- Carries a wafer arm in high vacuum and moves 40 mm up and down through a 12 mm hole.
- Lower end: a steel collar's socket, 10 mm wide and 17 deep, to be welded at its mouth. A 3 mm pin crosses it 2.5 mm above the floor. A 1.5 mm vent enters 5.8 mm above the floor, in line with the pin, and must drain the space under the rod.
- Upper end: the arm's hole, 10 H7 and 38 deep. Its floor is 149 mm above the socket's.
- Two M4 set screws in the arm press on the rod 4.5 and 23 mm below its top, in the pin's direction. The arm must not turn, and must come off again after years of service.
- Load: 0.8 N m of bending, 160 N along the axis.
- Yearly need: 300.

I make the rod from 316 bar, since it is welded and stands in vacuum, then grind and polish it to 9.98 mm for the arm's H7 hole. Bending stress is 32 x 800 / (π x 10³) = 8 MPa, so stiffness matters more. Over the 94 mm between arm and collar the rod bends by about 0.8 mrad.

The root is a fork with a slot 3.01 mm wide. It drops over the cross pin and fixes the rod's angle while it is welded. The slot is 7.5 mm deep, more than the pin needs, so that it also meets the vent. But the pin fills the slot from wall to wall, so with the slot alone the space under it would reach the vent only through gaps of about 0.01 mm, which is no dependable drain. The root therefore has a flat too, 0.8 mm deep and 8 mm long from the end, on the same side as the flat at the top; it leaves a way of about 0.4 mm² past each side of the pin and runs on over the vent.

At the top, a flat 0.8 mm deep runs from 1.5 to 27 mm below the end and takes both set screws. Their marks stay below the round surface, so the arm still slides off. Both flats and the fork are milled in one set-up, which keeps them in line.

The model, in OpenSCAD:

```openscad
// Lift rod. z = 0 is its upper end, and Z runs down to its root. The flat for the arm's
// set screws looks toward +X, and the fork in its root is slotted along X.

$fn = 96;

STROKE = 40;
DROP = 5;
ROD_D = 10;
RISE = STROKE - DROP;
EDGE = 0.5;
KEY_FIT = 0.01;  // play of a key or pin in its slot
FLANGE_T = 15;
SPIGOT_H = 10;
SPIGOT_AT = -FLANGE_T - SPIGOT_H;
RING_SEAT_AT = -11;
BELLOWS_SHUT = 21.5;
BELLOWS_L = BELLOWS_SHUT + RISE;
RING_PLUG_L = RING_SEAT_AT - SPIGOT_AT;
RING_RIM_T = 1.5;
LIP_H = 1;
RING_L = RING_PLUG_L + RING_RIM_T + LIP_H;
BELLOWS_AT = SPIGOT_AT + RING_L;
COLLAR_HUB_L = BELLOWS_SHUT - 1.5;
COLLAR_NOSE_L = 2;
COLLAR_LIP_Z = COLLAR_NOSE_L + COLLAR_HUB_L;
COLLAR_AT = BELLOWS_AT + BELLOWS_L - COLLAR_LIP_Z;
ROD_SOCKET_L = 17;
CROSS_PIN_D = 3;
FORK_L = 7.5;
ROD_TIP_AT = -106;
ROD_L = COLLAR_AT + ROD_SOCKET_L - ROD_TIP_AT;
ROD_FLAT = 4.2;
ROD_FLAT_FROM = 1.5;
ROD_FLAT_TO = 27;
ROOT_FLAT_L = 8;  // a second flat, in line with the first, drains the socket's floor past the cross pin to the vent
ROD_R = (ROD_D - 0.02) / 2;
TOP_EDGE = 0.8;

// The turned rod, with its chamfers cut.
module turned_rod() {
    rotate_extrude()
        polygon([
            [0, 0],
            [ROD_R - TOP_EDGE, 0],
            [ROD_R, TOP_EDGE],
            [ROD_R, ROD_L - EDGE],
            [ROD_R - EDGE, ROD_L],
            [0, ROD_L]
        ]);
}

// Cuts a flat that looks toward +X.
module flat(from, length) {
    translate([ROD_FLAT, -ROD_D / 2, from])
        cube([ROD_D, ROD_D, length]);
}

// The round-ended slot along X that makes the fork.
module fork_slot() {
    d = CROSS_PIN_D + KEY_FIT;
    hull()
        for (side = [-1, 1])
            translate([0, 0, ROD_L + side * (FORK_L - d / 2)])
                rotate([0, 90, 0])
                    cylinder(d = d, h = 2 * ROD_D, center = true);
}

difference() {
    turned_rod();
    flat(ROD_FLAT_FROM, ROD_FLAT_TO - ROD_FLAT_FROM);
    flat(ROD_L - ROOT_FLAT_L, ROD_D);
    fork_slot();
}
```
